- The shoulder-level bar of a worn frame; two carriers slide on it to set the shoulder width.
- Datum: middle of the bar.
- A clamp holds the bar over ±18 mm, in channels for a 20 mm square.
- Each carrier is 28 mm long, with a 20.3 mm square way and 2 mm corners. It is set by hand with its centre from 32.5 to 95 mm out, in steps of 12.5 mm.
- A sprung 4.95 mm post in each carrier locks it from the front, also while load tips the carrier.
- Carriers must not slide past their last setting.
- An end cap reaches 10 mm into each end.
- Load per carrier: 8.7 N·m of twist with the arm forward, or 10 N·m of bending at the clamp with it out sideways; 52 N·m for an instant.
- 800 needed a year.

A drawn 20 × 20 × 1.5 mm tube in 6061-T6 already has the shape that the carriers need, and its square section takes their twist without a key. It only has to be sawn to 260 mm and drilled in a jig. The closed section sees about 8.5 MPa of shear from 8.7 N·m. With about 600 mm³ it sees 17 MPa from 10 N·m of bending, and 87 MPa in the blow.

Six index holes a side are in the front wall only, at mid-height, where vertical bending is least. They are 5.6 mm for the 4.95 mm post, so it finds its hole while the carrier is tipped.

A 3 mm hole through front and back at 110.5 mm takes a stop pin. The carrier's end face is at 109 mm in its last setting, just where the pin's side stands. The 19.5 mm beyond leaves room for the end cap. Anodising resists wear from the sliding carriers.

CAD program (build123d, mm):

```python
"""Crossbar, drawn upright: z runs along the bar from its middle, and x points to the front."""

from build123d import *

RIGHT, LEFT = -1, 1  # the wearer faces +x
SIDES = (RIGHT, LEFT)
BAR, BAR_WALL, BAR_R, BAR_L = 20, 1.5, 2.5, 260
BAR_INDEX_D = 5.6
INDEX_PITCH = 12.5
CARRIER_FIRST = 32.5
CARRIER_STEPS = 6
CARRIER_LAST = CARRIER_FIRST + (CARRIER_STEPS - 1) * INDEX_PITCH
HOUSING = 28
SMALL_PIN_D = 3
LOW = (Align.CENTER, Align.CENTER, Align.MIN)
X = Vector(1, 0, 0)
Z = Vector(0, 0, 1)


def facing(at, way):
    """The place at a point whose z axis points that way."""
    return Plane(at, z_dir=way).location


def bore(at, way, d, depth, lead_in=0):
    with Locations(facing(at, way)):
        Cylinder(d / 2, depth, align=LOW, mode=Mode.SUBTRACT)
        if lead_in:
            Cone(d / 2 + lead_in, d / 2, lead_in, align=LOW, mode=Mode.SUBTRACT)


CROSS_STOP = CARRIER_LAST + (HOUSING + SMALL_PIN_D) / 2
CROSSBAR_HOLES = ([(X, s * (CARRIER_FIRST + n * INDEX_PITCH), BAR_INDEX_D) for s in SIDES for n in range(CARRIER_STEPS)]
                  + [(wall, s * CROSS_STOP, SMALL_PIN_D) for wall in (X, -X) for s in SIDES])
size = BAR
corner = BAR_R
low = -BAR_L / 2
high = BAR_L / 2
holes = CROSSBAR_HOLES

with BuildPart() as tube:
    with BuildSketch(Plane.XY.offset(low)):
        RectangleRounded(size, size, corner)
        RectangleRounded(size - 2 * BAR_WALL, size - 2 * BAR_WALL, corner - BAR_WALL, mode=Mode.SUBTRACT)
    extrude(amount=high - low)
    for way, z, d in holes:
        bore(way * size / 2 + Z * z, -way, d, 2 * BAR_WALL)

result = tube.part
```
